- Supports the upper end of a thin sheet cover over a robot's wrist cylinder.
- Mounts on the front of an upright square tube, 50.8 mm wide, 6.35 mm wall. Datum: the tube's front face and centreline.
- Cover: a U, open towards the tube, inner sides 76.2 mm apart. It is held through both sides, 38 mm in front of the datum face.
- The cover's inner front lies 69 mm from the datum face.
- The cylinder ends 25 mm below the cover's fixing height.
- Two 3 mm switch leads come down close beside the tube on one side, within 30 mm of the datum face.
- The cover weighs about 0.12 kg and is lifted at 20 m/s². Knocks from hands are the harder load.
- 400 a year.

The cover needs something solid between its sides, some way in front of the tube. A T-shaped piece gives both. Its bar is 76.2 mm wide and 18 mm deep, so it fills the cover and takes an M4 thread in each end. Its stem is 42 mm wide and reaches 30 mm back to the tube, leaving a corner free on each side where the leads can pass.

Two M5 × 25 screws run through the stem into the tube's wall. Their heads sit in deep counterbores, 20 mm from the tube, so that a short screw is enough.

Lifting the cover takes only 0.12 × 30 = 4 N. The 14 mm thickness is there for the counterbores and threads. It is milled from 6061 plate, the outline first, then the holes from front and ends.

The model, in FreeCAD:

```python
"""Cover stay. Origin: on the tube's centreline, 10 in front of its front face, at the height of the cover's screws; the front is toward -y."""

import FreeCAD as App
import Part
from FreeCAD import Vector

X, Y, Z = Vector(1, 0, 0), Vector(0, 1, 0), Vector(0, 0, 1)
PITCH = {3: 0.5, 4: 0.7, 5: 0.8, 6: 1, 8: 1.25, 10: 1.5, 12: 1.75}
CLEARANCE = {3: 3.4, 4: 4.5, 5: 5.5, 6: 6.6, 8: 9, 10: 11, 12: 13.5}
COUNTERBORE = {4: 8.2, 5: 9.5, 6: 11, 8: 15, 10: 18}

SKIN = 1.52
TUBE_WIDE = 50.8
WRIST_AT = Vector(0, -10, -900)
CHEEK_THICK = 12.7
CHEEK_OUT = TUBE_WIDE / 2 + CHEEK_THICK
STAY_Y = (-38, -WRIST_AT.y)


def boss(d, span, seat, out):
    """A cylinder along a seat's outward direction."""
    return Part.makeCylinder(d / 2, span[1] - span[0], seat + out * span[0], out)


def clear(d, grip, seat, out, sunk):
    """Clearance hole, counterbored for a sunk head."""
    return [
        boss(CLEARANCE[d], (-grip, 0), seat, out),
        boss(COUNTERBORE[d], (0, sunk), seat, out),
    ]


def tap(d, length, grip, seat, out):
    """Tapped hole: blind with the tap drill running on."""
    pitch, end = PITCH[d], length + 1.5
    return [
        boss(d, (-end, -grip), seat, out),
        boss(round(d - pitch + 0.01, 1), (-end - 3 * pitch, -end), seat, out),
    ]


half = [(CHEEK_OUT, STAY_Y[0]), (CHEEK_OUT, -20), (21, -20), (21, STAY_Y[1])]
points = [Vector(x, y, -7) for x, y in half + [(-x, y) for x, y in half[::-1]]]
stay = Part.Face(Part.makePolygon(points + points[:1])).extrude(Z * 14)

corners = [
    e for e in stay.Edges
    if abs(abs(e.CenterOfMass.x) - 21) < 0.01
    and abs(e.CenterOfMass.y + 20) < 0.01
    and abs(e.CenterOfMass.z) < 0.01
]
stay = stay.makeFillet(7, corners)

holes = []
for s in (1, -1):
    holes += clear(5, 20, Vector(s * 14, STAY_Y[1] - 20, 0), -Y, sunk=30)
    holes += tap(4, 8, SKIN, Vector(s * (CHEEK_OUT + SKIN), -28, 0), X * s)
stay = stay.cut(holes).removeSplitter()

result = stay
Part.show(result)
```
